Each jaw of a tray gripper has five steel tines that slide under a load. This part ties them to the jaw's guide rods and cylinder. One design must serve both jaws. Up to 1,000 a year.

Datum: middle tine, at the height of the rods; x along the jaw, z up.
- Tines 55 mm wide at x = 0, ±255 and ±510, reaching up to z = −16. Each has four M8 screws, reaching 10 mm into this part, at ±14 mm in x and z = −29 and −53.
- Guide rods, held by M16 end screws, at (268, 0) and (−327, 0).
- Cylinder rod, M8 screw, at (195, 0).
- Cables pass a 36 mm grommet at (−145, −10) on one jaw and (145, −10) on the other, and are tied above the tines.
- Load: 98 N on each tine, 410 mm inward.
- The jaw's weight counts against the payload.

The tines and rods spread over more than a metre, and mass is short, so a flat bar of aluminium 6061-T6 is chosen: 1,140 mm long, up to 100 mm high and 15.88 mm thick. Each tine twists it with 98 × 0.41 = 40 N m. An outer tine, alone beyond the rod, causes less than 10 MPa in shear.

The thickness leaves room for the M8 threads, which are tapped right through; the tines' screws hold in 10 mm of them, 1.3 diameters. The rods and the cylinder have clearance holes, 17.5 and 9 mm.

Both grommet holes are cut in every piece, so one design serves both jaws. Rows of 6.6 mm holes above the tines take cable ties. The lower edge has two notches and stepped ends. Outline and grommet holes suit the laser; the other holes are drilled and tapped on the mill before anodising.

The part in FreeCAD (millimetres):

```python
"""Rail. The datum, the middle tine at the height of the rods, lies at x = 0, z = -404 here; the rods' side is y = 896, the tines' side y = 911.88."""

import math
import FreeCAD as App
import Part
from FreeCAD import Vector


def fourfold(u, v):
    return [(u, v), (-u, v), (-u, -v), (u, -v)]


CLEAR = {3: 3.4, 4: 4.5, 5: 5.5, 6: 6.6, 8: 9, 10: 11, 12: 13.5, 16: 17.5, 20: 22, 24: 26}  # ISO 273
TINE_PITCH = 255
RAIL_Y = 896
RAIL_T = 15.88
TINES = [TINE_PITCH * k for k in (2, 1, 0, -1, -2)]
ROD_Z = -404
ROD_X = (268, -327)
CYLINDER_X = 195
TINE_SCREWS = [(x, -445 + z) for x, z in fourfold(14, 12)]
RAIL_NOTCH = [(-22, -470), (-22, -458), (22, -458), (22, -470)]
RAIL = [(-570, -452, 3), (-545, -452), (-545, -470, 3), *[(x + u, z, 3) for x in (-455, 455) for u, z in RAIL_NOTCH],
        (545, -470, 3), (545, -452), (570, -452, 3), (570, -370, 3), (-570, -370, 3)]
RAIL_EYES = [(x, -414) for x in (-145, 145)]
# diameter, then the (x, z) of each hole
RAIL_CUTS = [(8, [(t + x, z) for t in TINES for x, z in TINE_SCREWS]),
             (CLEAR[16], [(x, ROD_Z) for x in ROD_X]),
             (CLEAR[8], [(CYLINDER_X, ROD_Z)]),
             (36, RAIL_EYES),
             (6.6, [(t + x, -388) for t in TINES for x in (-16, 0, 16) if abs(t + x - ROD_X[0]) > 20] + [(-100, -410)]),
             (9, [(x, -432) for x in (-450, 450)])]


def closed(runs):
    """A face from runs of points (one: a corner, three: an arc), joined by lines."""
    edges = []
    for run, after in zip(runs, runs[1:] + runs[:1]):
        if len(run) == 3:
            edges.append(Part.Arc(*run).toShape())
        if (run[-1] - after[0]).Length > 1e-6:
            edges.append(Part.LineSegment(run[-1], after[0]).toShape())
    return Part.Face(Part.Wire(edges))


def outline(corners, y):
    """A polygon of (x, z) corners at that y; a third number rounds that corner."""
    runs = []
    for before, corner, after in zip(corners[-1:] + corners[:-1], corners, corners[1:] + corners[:1]):
        p, radius = Vector(corner[0], y, corner[1]), corner[2] if len(corner) > 2 else 0
        if not radius:
            runs.append([p])
            continue
        a = (Vector(before[0], y, before[1]) - p).normalize()
        b = (Vector(after[0], y, after[1]) - p).normalize()
        half = a.getAngle(b) / 2
        reach = radius / math.tan(half)
        runs.append([p + a * reach, p + (a + b).normalize() * (radius / math.sin(half) - radius), p + b * reach])
    return closed(runs)


def make_rail():
    rail = outline(RAIL, RAIL_Y).extrude(Vector(0, RAIL_T, 0))
    holes = [Part.makeCylinder(d / 2, RAIL_T, Vector(x, RAIL_Y, z), Vector(0, 1, 0))
             for d, mouths in RAIL_CUTS for x, z in mouths]
    return rail.cut(holes)


result = make_rail()
Part.show(result)
```
